Each drive wheel of the robot is pressed down by a slender coil spring, and it will buckle unless something keeps it straight. That something is your part.

The spring is 26 mm outside and 21 inside, 150 long when free and 77 when fitted; it works between 58 and 96 and pushes with up to 166 N. A fixed upright shoulder screw, 10 mm in diameter, runs down its middle. Under the screw's head lies a 30 mm washer, and your part sits between that washer and the top of the spring. The lower spring seat moves up and down with the wheel and has a spigot that stands 5 mm up into the coils.

The coils slide on the part at every bump, with dust about and nobody to grease it. We need 100 a year.

Unlubricated sliding against steel coils points to acetal. A hundred a year does not pay for a mould, so the guide is turned from bar.

It is a sleeve with a flange. The sleeve is 20 mm in diameter, which leaves the coils 0.5 mm all round. The 10.2 mm bore locates it on the screw. The flange, 28 mm across and 3 thick, covers the whole end of the spring and passes its push to the washer.

The length comes from the spring's shortest state. At 58 mm, the lower seat's spigot takes 5 and the sleeve 50, so 3 mm remain before they would touch. A longer sleeve would support more of the spring at full droop, but would use up that gap. The free end has a 2 mm chamfer, so that coils sliding over it do not catch.

CAD program (build123d, mm):

```python
"""Spring guide."""

import math
from build123d import *

LEAD = 0.5  # lead-in chamfers


def half_section(points):
    """A turned outline of (radius, z) corners; a third number chamfers that corner."""
    out = []
    for before, corner, after in zip(points[-1:] + points[:-1], points, points[1:] + points[:1]):
        for other in (before, after) if len(corner) > 2 else ():
            part = corner[2] / math.dist(corner[:2], other[:2])
            out.append((corner[0] + (other[0] - corner[0]) * part, corner[1] + (other[1] - corner[1]) * part))
        if len(corner) == 2:
            out.append(corner)
    return out


def turned(points):
    """The sketch of a half section, to be revolved about Z."""
    with BuildSketch(Plane.XZ) as sketch:
        with BuildLine():
            Polyline(*half_section(points), close=True)
        make_face()
    return sketch.sketch


SPRING = {"wire": 2.5, "outer": 26, "active_coils": 17, "free_length": 150, "fitted_length": 77}
GUIDE_D = SPRING["outer"] - 2 * SPRING["wire"] - 1
GUIDE_L = 50
SEAT_D = 28
GUIDE_FLANGE = 3
SPRING_SCREW = (10, 120, 8, 13)


def spring_guide_section():
    """It hangs from z = 0, where the spring bears."""
    bore = SPRING_SCREW[0] / 2 + 0.1
    return [(bore, -GUIDE_L, LEAD), (GUIDE_D / 2, -GUIDE_L, 2), (GUIDE_D / 2, 0), (SEAT_D / 2, 0), (SEAT_D / 2, GUIDE_FLANGE, LEAD), (bore, GUIDE_FLANGE, LEAD)]


with BuildPart() as guide:
    revolve(turned(spring_guide_section()), Axis.Z)

result = guide.part
```
